Design the upper half of a pipette's plunger. It joins a thumb cap to a push rod, and its lower end is the stop face that sets the dose. Heights are from the rod's shoulder.

- Rod: 7 mm across below 0; above it an M5 x 0.8 stud, 12.5 mm long. An ISO 4035 M5 nut, 2.7 mm high, locks the stud's top end.
- Stop face: at -30.85 mm. It lands on a flat ring, 7.4 mm inside and 10.6 mm outside.
- Guide: everything below +3 mm must slide through a 10.6 mm bore.
- Cap: it snaps under a round head whose underside is at +8.2 mm, 16.6 mm across, narrowing to 16.0 mm at +14 mm.
- Load: 30 N down. Steam at 121 °C.
- It must be possible to tighten it on the rod with a spanner.
- 20,000 a year.

The stop face sets the dose, so length and stiffness matter most. I mould it in PP-GF30, stiffer than plain PP and safe in steam.

It is a tube, 10.2 mm outside, with 0.2 mm a side in the guide. Two mould jaws form the outside, which keeps it parallel. The bore is drafted, 7.2 mm at the shoulder and 7.7 mm at the foot, so the foot's wall is 1.2 mm. At 30 N the foot carries 30/35 = 0.9 MPa.

A threaded web, 9.8 mm long, seats on the rod's shoulder, so the thumb's push bypasses the thread. The nut lies in a cupped head with a 12.6 mm bore, which leaves room for a socket. Two flats, 15 mm apart, take the spanner. They stop 1.6 mm above the head's underside, so the cap still finds a full round edge.

CAD program (OpenSCAD, mm):

```openscad
// Stem. A tube with a threaded web, and a cupped head for the lock nut, with two spanner flats.
// It stands on its stop face, at 0, so the rod's shoulder is at 30.85. Names in capitals that end in _Z are heights above the foot of the pipette's handle.

$fn = 96;

DRAFT = 0.5;
LEAN = tan(DRAFT);
FIT = 0.1;  // a side, between mouldings that sit
VOLUME = 10;
PISTON_D = 1.25;
STROKE = round(100 * VOLUME / (PI / 4 * pow(PISTON_D, 2))) / 100;
BLOW_OUT = 4;
WALL = 2.5;
DECK_Z = 83;
STEM_D = 10.2;
HEAD_Z = 136.2;
HEAD_D = 16.6;
HEAD_TOP_D = 16;
HEAD_AF = 15;
HEAD_BORE = 12.6;
HEAD_H = 5.8;
HEAD_FLOOR = 1.6;
ROD_D = 7;
SHOULDER_Z = 128;
STUD_D = 5;
CUP_T = 2;
CUP_Z = DECK_Z + BLOW_OUT;
STEM_Z = CUP_Z + CUP_T + STROKE;

web_z = SHOULDER_Z - STEM_Z;
head_z = HEAD_Z - STEM_Z;
bore = ROD_D / 2 + FIT;
floor_z = head_z + HEAD_FLOOR;
rim_z = head_z + HEAD_H;

module body() {
    rotate_extrude()
        polygon([
            [bore + web_z * LEAN, 0],
            [STEM_D / 2, 0],
            [STEM_D / 2, head_z],
            [HEAD_D / 2, head_z],
            [HEAD_TOP_D / 2, rim_z],
            [HEAD_BORE / 2 + HEAD_H * LEAN, rim_z],
            [HEAD_BORE / 2, floor_z],
            [STUD_D / 2, floor_z],
            [STUD_D / 2, web_z],
            [bore, web_z]
        ]);
}

module spanner_flats() {
    for (side = [-1, 1])
        translate([side * (HEAD_AF + WALL) / 2, 0, floor_z + HEAD_H / 2])
            cube([WALL, HEAD_D, HEAD_H], center = true);
}

difference() {
    body();
    spanner_flats();
}
```
